A camera head's housing has a slot in each side wall, closed by a metal plate, and this seal keeps dripping water out of the joint between them. Measured from the horizontal tilt axis, the plate's edge is a half circle of 28 mm radius below, with straight sides 56 mm apart rising to 33 mm above; the slot has the same shape at 30 mm radius and 60 mm width, open at the top. The wall leans, and lies between 5 and 9.8 mm out from the plate's back; the plate is 9.5 mm thick. The housing slides up over the plates from below, after which nothing moves. We need 60 a year.

The joint is an even 2 mm gap round a U, and the housing has to slide into place past the seal. That calls for something soft that doesn't soak up water, so I use closed-cell foam, cut from 6 mm sheet.

The strip is 3 mm wide, so the gap squeezes it by a third. Its inner edge follows the plate at 28 mm radius and 56 mm width, where it can be bonded before the housing goes on.

The 6 mm depth covers the leaning wall. Set flush with the plate's outer face, the strip reaches from 3.5 to 9.5 mm, past the wall's inner side and to within 0.3 mm of its outermost rim.

One piece runs the whole way round, with no joint at the bottom where water collects. Both legs end square at 33 mm, level with the plate's top.

CAD program (OpenSCAD, mm):

```openscad
// Plate gasket. The tilt axis is z, y points up, and z = 0 lies 3.5 mm out from the plate's back.

$fn = 192;

HOUSING_Z1 = 1069;
TILT_Z = 1036;
SEAL_PLATE_W = 56;
PLATE_GASKET = 3;
PLATE_GASKET_T = 6;

eps = 0.01;

// An outline of that width: round below the tilt axis, with straight sides up to the level of the plate's top.
// The sides run on past that level by extra.
module u_shape(width, extra = 0) {
    circle(d = width);
    translate([-width / 2, 0])
        square([width, HOUSING_Z1 - TILT_Z + extra]);
}

linear_extrude(PLATE_GASKET_T)
    difference() {
        u_shape(SEAL_PLATE_W + 2 * PLATE_GASKET);
        u_shape(SEAL_PLATE_W, eps);
    }
```
